A small hand tool, an eyelash curler, needs a bracket that holds the lever's pivot out in front of the handle.

Datum: x from the handle's centre line, z from the pivot's level.

- The handle is two 2.2 mm steel wires side by side, 2.3 mm apart on centres and parallel from z = -12.5 to -2.2 mm. The bracket must not slide or turn on them.
- The pivot is at x = 15.5 mm, z = 0.
- The lever's blade, 1.8 mm thick and 4.3 mm high, turns there between two supports.
- The pivot pin is 2.4 mm in diameter through the near support and the gap, and 1.5 mm through the far one.
- Opened by 42°, the blade's tip comes down at about x = 4.4, z = -4.5 mm and must be stopped there.
- The pin presses with 50 N: 32 N toward the handle and 38 N down.
- Bathroom damp. We need 500,000 a year.

One strip can clasp the wires and support both ends of the pin, so I fold a U from 1 mm stainless 304 in a progressive die. Its far side stays ajar to pass over the handle, then is closed and pinched in front of the wires. A spot weld on each side stops it sliding.

The wrap is 5.4 mm high and lies within the parallel length of the wires. Its inside radius of 1.1 mm matches them. The pinch leaves a slot of only 0.34 mm, widening to about 0.9 mm where the tip comes down, so the 1.8 mm blade lands on top of it and stops.

Beyond the pinch the cheeks spread to 1.9 mm apart, 0.1 mm more than the blade. They are about 4 mm deep at the neck and rise to the pivot. The holes are 2.5 and 1.6 mm, each 0.1 mm over its pin diameter, with 1.35 mm of metal beside the larger. The pinch is the weak spot: I estimate a local 270 MPa, to be tested.

The part in CadQuery (millimetres):

```python
"""Bracket. A U round both strands of the shank, pinched shut in front of them; its two cheeks straddle the blade."""

from math import acos, cos, radians, sin
import cadquery as cq

WIRE = 2.2
SHANK_Y = 1.15  # half their spacing where they run side by side
BRACKET_T, REACH = 1, 15.5
BLADE_T = 1.8  # the lever's two leaves, closed on each other
CHEEK_GAP = BLADE_T + 0.1
WRAP_R, CHEEK_Y = (WIRE + BRACKET_T) / 2, (CHEEK_GAP + BRACKET_T) / 2
PINCH, PINCH_R = radians(65), 2  # the crimp closes the wrap so many degrees round the front of each strand, and the slot with it
PINCH_Y = SHANK_Y + (WRAP_R + PINCH_R) * cos(PINCH) - PINCH_R
SPREAD = acos(1 - (CHEEK_Y - PINCH_Y) / (2 * PINCH_R))  # from the pinch out to the cheeks
WRAP_TOP, WRAP_BOTTOM, LUG = -3.6, -9, 2.6
CHEEK = [(2.2, WRAP_TOP, 4), (4.4, -4.7, 6), (REACH - LUG, -4.7, 4.4), (REACH - LUG, LUG, 2.5), (REACH + LUG, LUG, 2.5),
         (REACH + LUG, WRAP_BOTTOM, 8.6), (5.6, -8.6, 15), (2.2, WRAP_BOTTOM, 8)]  # x, z, radius
SHOULDER_D = 2.4
TAIL_D = 1.5
RIVET_PLAY = 0.1  # in both holes; a pin holds the cheeks in line while they are crimped


def crimped_plan(side):
    """Half the bracket's plan, so far outside its centre line: its back, round a strand, in to the pinch, and out to the cheek."""
    pinch_x, pinch_y = (WRAP_R + PINCH_R) * sin(PINCH), PINCH_Y + PINCH_R  # centre of the pinch's arc
    return [
        (-WRAP_R - side, 0),
        (-WRAP_R - side, SHANK_Y),
        ((WRAP_R + side) * sin(PINCH), SHANK_Y + (WRAP_R + side) * cos(PINCH)),
        (pinch_x + (PINCH_R - side) * sin(SPREAD), pinch_y - (PINCH_R - side) * cos(SPREAD)),
        (pinch_x + 2 * PINCH_R * sin(SPREAD), CHEEK_Y + side),
        (REACH + 2 * LUG, CHEEK_Y + side),
    ]


outer = crimped_plan(BRACKET_T / 2)
inner = crimped_plan(-BRACKET_T / 2)

strip = (
    cq.Workplane("XY")
    .moveTo(*outer[0])
    .lineTo(*outer[1])
    .tangentArcPoint(outer[2], relative=False)
    .tangentArcPoint(outer[3], relative=False)
    .tangentArcPoint(outer[4], relative=False)
    .lineTo(*outer[5])
    .lineTo(*inner[5])
    .lineTo(*inner[4])
    .tangentArcPoint(inner[3], relative=False)
    .tangentArcPoint(inner[2], relative=False)
    .tangentArcPoint(inner[1], relative=False)
    .lineTo(*inner[0])
    .close()
    .extrude(10, both=True)
    .mirror("XZ", union=True)
)

back = -2 * WRAP_R
outline = (
    cq.Workplane("XZ")
    .polyline([(back, WRAP_TOP), *[c[:2] for c in CHEEK], (back, WRAP_BOTTOM)])
    .close()
    .extrude(5, both=True)
)
for x, z, radius in CHEEK:
    outline = outline.edges("|Y").edges(cq.selectors.NearestToPointSelector((x, 0, z))).fillet(radius)
strip = strip.intersect(outline)

for d, way in ((SHOULDER_D, 1), (TAIL_D, -1)):
    strip = strip.cut(cq.Workplane("XZ").center(REACH, 0).circle((d + RIVET_PLAY) / 2).extrude(5 * way))

result = strip
```
